- It powers a pull-cord toy and rewinds the cord.
- It sits round an arbor of 5 mm in a round pocket of 9 mm radius and 4.7 mm width. Arbor and pocket share one axis, the datum.
- Inner anchor: a slit 1 mm wide in one side of the arbor, its middle 1 mm off the axis; the arbor is bored for a 2 mm pin. Outer anchor: a slit 1.6 mm wide through the pocket's wall, which ends at 10.25 mm radius. At home both slits open the same way and run parallel; the outer one's middle lies 1.15 mm off the axis, on the other side.
- The arbor turns 4.1 turns from home to fully drawn, and back within seconds.
- Torque: at least 3.5 N mm at home, so that the cord returns with the wheels off the floor, and at most 28 N mm fully drawn, so that a small child can pull it.
- Two turns of preload can be put in at assembly.
- Dry, indoors; 200,000 a year.

Torque and room pull against each other: a thicker strip is stronger but fills the pocket sooner. Strip of 0.15 x 4 mm, about 500 mm long, gives 206,000 x 0.001125 / 500 = 0.46 N mm per radian, or 2.9 per turn.

With two turns of preload that is about 6 N mm at home and 18 N mm after 4.1 more, inside both limits. About a turn and a half is left before the coils close on the arbor.

The full torque bends the strip to about 1,200 MPa, so it must be hard spring steel, coiled from strip with rounded edges. At home it lies in 14 turns at 0.42 mm pitch. Its 4 mm width leaves 0.7 mm of side room.

The inner end turns into the arbor's slit. The outer end passes through the wall and bends back round it, so neither end needs a rivet.

CAD program (CadQuery, mm):

```python
"""Drive spring. A spiral of half turns, as it sits at home, with a hook at each end; both hooks lie toward +x."""

import cadquery as cq

STRIP_T, STRIP_W, SPRING_TURNS, SPRING_R, SPRING_PITCH = 0.15, 4, 14, 2.8, 0.42
HOOK_R, HOOK_L = 0.7, 0.8  # the inner end, in the arbor's slit
LOOP_R, LOOP_L = 1.05, 2  # the outer end, bent back round the pocket's wall
STRIP_EDGE_R = 0.07  # spring strip is sold with rounded edges


def spring_coils():
    """Centre-line radius of each half turn, from the arbor outward."""
    return [SPRING_R + k * SPRING_PITCH / 2 for k in range(2 * SPRING_TURNS)]


radii, shift = spring_coils(), SPRING_PITCH / 4
first, last = radii[0] - shift, radii[-1] + shift

path = (
    cq.Workplane("XY")
    .moveTo(first - HOOK_R - HOOK_L, HOOK_R)
    .lineTo(first - HOOK_R, HOOK_R)
    .tangentArcPoint((first, 0), relative=False)
)
for k, r in enumerate(radii):
    side = (-1) ** k
    path = path.threePointArc((-shift * side, -r * side), (-(shift + r) * side, 0))
path = (
    path.threePointArc((last + LOOP_R, -LOOP_R), (last + 2 * LOOP_R, 0))
    .lineTo(last + 2 * LOOP_R, LOOP_L)
    .wire()
)

strip = cq.Sketch().rect(STRIP_T, STRIP_W).vertices().fillet(STRIP_EDGE_R).reset()

result = (
    cq.Workplane("YZ", origin=(first - HOOK_R - HOOK_L, HOOK_R, 0))
    .placeSketch(strip)
    .sweep(path, transition="transformed")
)
```
